- One half of a mower's front caster wheel. The same part serves for both halves, face to face.
- Datum: the joint plane is z = 0, on the axle; z points outward; mm.
- Bearing: 22 outside, 8 bore, 7 wide, from z = 10 to 17, pushed in from outside.
- On the 8 mm axle, a collar 16 across sits against the bearing's inner ring from z = 17 to 25. That is on the side of the axle's bend; on the other half a push-on retaining washer 15 across takes its place.
- Four 2.9 x 9.5 tapping screws hold the two halves together, two from each side.
- Tyre: a rubber ring 37 wide over both halves, 72 bore, 88 outside. It must not creep sideways.
- The axle's bend starts at z = 26; stay inside that.
- Load: 23 N on each wheel, ten times that in a shock.
- Runs in wet grass, soil and sun.
- Four per mower, so 240,000 a year.

Using one part for both sides means one mould for all 240,000. The joint must therefore match itself: of four places on a 23 mm radius, two are bosses with pilot holes and two are seats for screw heads. Turned over and rotated by a quarter, each boss meets a seat.

The material is PP with 30 per cent glass: stiff enough for the bearing, and it takes up hardly any water. Plain PP turns brittle in the sun, so the grade must be UV-stabilised. The bearing bore is 21.88 mm, a press fit, with a shoulder at z = 10 and a wide cone outside it that clears the collar.

The tyre is stretched over a drum about 73.5 mm across. A flange 78 mm across at z = 18.5 holds its edge, and the other half does the same.

The half is hollow from the joint side, with a rim of 2 to 3 mm, a 2.6 mm face and four ribs to the hub. The mould parts at the flange and needs no slides.

The part in build123d (millimetres):

```python
"""Caster wheel half. Two of these, face to face at z = 0, make the wheel; each has two bosses and two seats."""

import math
from build123d import *

BIG_SCREW, SMALL_SCREW = 4.2, 2.9
PILOT = {BIG_SCREW: 3.4, SMALL_SCREW: 2.3}
CLEAR = {BIG_SCREW: 4.8, SMALL_SCREW: 3.4}
BOSS = {BIG_SCREW: 8.6, SMALL_SCREW: 6.2}
CASTER_W = 48
CASTER_BEARING = 10
BEARING_SEAT = 21.88
CASTER_SCREW_R = 23


def tan(angle):
    return math.tan(math.radians(angle))


def polar(radius, angle, x=0, y=0):
    return x + radius * math.cos(math.radians(angle)), y + radius * math.sin(math.radians(angle))


def outline(points, radius=0, grow=0, z=0):
    """The anticlockwise polygon, grown, at height z, its corners rounded (a third number is a corner's own radius)."""
    flat, edges, ends = [Vector(p[0], p[1], z) for p in points], [], []
    for k, p in enumerate(flat):
        a, b = (p - flat[k - 1]).normalized(), (flat[(k + 1) % len(flat)] - p).normalized()
        turn = math.atan2(a.cross(b).Z, a.dot(b))
        out = Vector(a.Y + b.Y, -a.X - b.X).normalized()
        p += out * (grow / math.cos(turn / 2))
        r = points[k][2] if len(points[k]) > 2 else radius
        r = max(r + math.copysign(1, turn) * grow, 0.3) if r and abs(turn) > 1e-6 else 0
        back = r * abs(math.tan(turn / 2))
        ends.append((p - a * back, p - out * math.copysign(r / math.cos(turn / 2) - r, turn), p + b * back, r))
    for k, (start, middle, end, r) in enumerate(ends):
        if r:
            edges.append(Edge.make_three_point_arc(start, middle, end))
        edges.append(Edge.make_line(end, ends[(k + 1) % len(ends)][0]))
    return Wire(edges)


def stack(points, levels, radius=0, at=Plane.XY):
    """A solid through the outline at each (height, growth)."""
    wires = [at * outline(points, radius, grow, z) for z, grow in levels]
    if len(levels) == 2 and levels[0][1] == levels[1][1]:
        return Solid.extrude(Face(wires[0]), at.z_dir * (levels[1][0] - levels[0][0]))
    return Solid.make_loft(wires, ruled=True)


def prism(points, z0, z1, draft=0, radius=0, grow=0, at=Plane.XY):
    """The outline from z0 to z1; with draft it narrows toward z1."""
    return stack(points, [(z0, grow), (z1, grow - abs(z1 - z0) * tan(draft))], radius, at)


def turned(profile, x=0, y=0, at=Plane.XY):
    """The closed (radius, height) profile revolved about an upright axis through x, y."""
    return at * Pos(x, y) * Solid.revolve(Face(Wire.make_polygon([(r, 0, z) for r, z in profile])), 360, Axis.Z)


def peg(d, z0, z1, x=0, y=0, draft=0, at=Plane.XY):
    """A round from z0, where it is d across, to z1; with draft it narrows toward z1."""
    return turned([(0, z0), (d / 2, z0), (d / 2 - abs(z1 - z0) * tan(draft), z1), (0, z1)], x, y, at)


def rib(a, b, z0, z1, thick=1.8, draft=0.5, at=Plane.XY):
    """A straight rib from a to b, rooted at z0."""
    n = Vector(b[1] - a[1], a[0] - b[0]).normalized() * (thick / 2)
    return prism([(p[0] + s * n.X, p[1] + s * n.Y) for p, s in ((a, 1), (b, 1), (b, -1), (a, -1))], z0, z1, draft, at=at)


def around(shape, count, start=0):
    return [Rot(0, 0, start + 360 * k / count) * shape for k in range(count)]


def caster_screws():
    return [polar(CASTER_SCREW_R, 90 * k) for k in range(4)]


side, seat = CASTER_W / 2 - 1.5, CASTER_BEARING + 7
with BuildPart() as half:
    add(turned([(0, 0), (36.7, 0), (37, side - 4), (39, side - 4), (38.97, side - 2.4), (36.5, side), (17, side), (14, seat + 1), (0, seat + 1)]))
    add(turned([(13.8, 0), (34.5, 0), (34.2, side - 2.6), (18, side - 2.6), (14.1, seat - 1.6)]), mode=Mode.SUBTRACT)
    add([peg(BEARING_SEAT, CASTER_BEARING, seat), peg(BEARING_SEAT, seat, side, draft=-20), peg(19, CASTER_BEARING, 0, draft=1)], mode=Mode.SUBTRACT)
    add(around(rib((13, 0), (35.2, 0), side - 2, 1, 1.8), 4, 45))
    for k, (x, y) in enumerate(caster_screws()):
        if k in (0, 1):
            add(peg(BOSS[SMALL_SCREW], 0, side - 2, x, y, -0.5))
            add([peg(PILOT[SMALL_SCREW], 0, 8, x, y), peg(3, 10, side + 1, x, y, -1)], mode=Mode.SUBTRACT)
        else:
            add(peg(10.4, 0, side - 2, x, y, -1))
            add([peg(6.6, 2.4, side + 1, x, y, -1), peg(CLEAR[SMALL_SCREW], -1, 3, x, y)], mode=Mode.SUBTRACT)

result = half.part
```
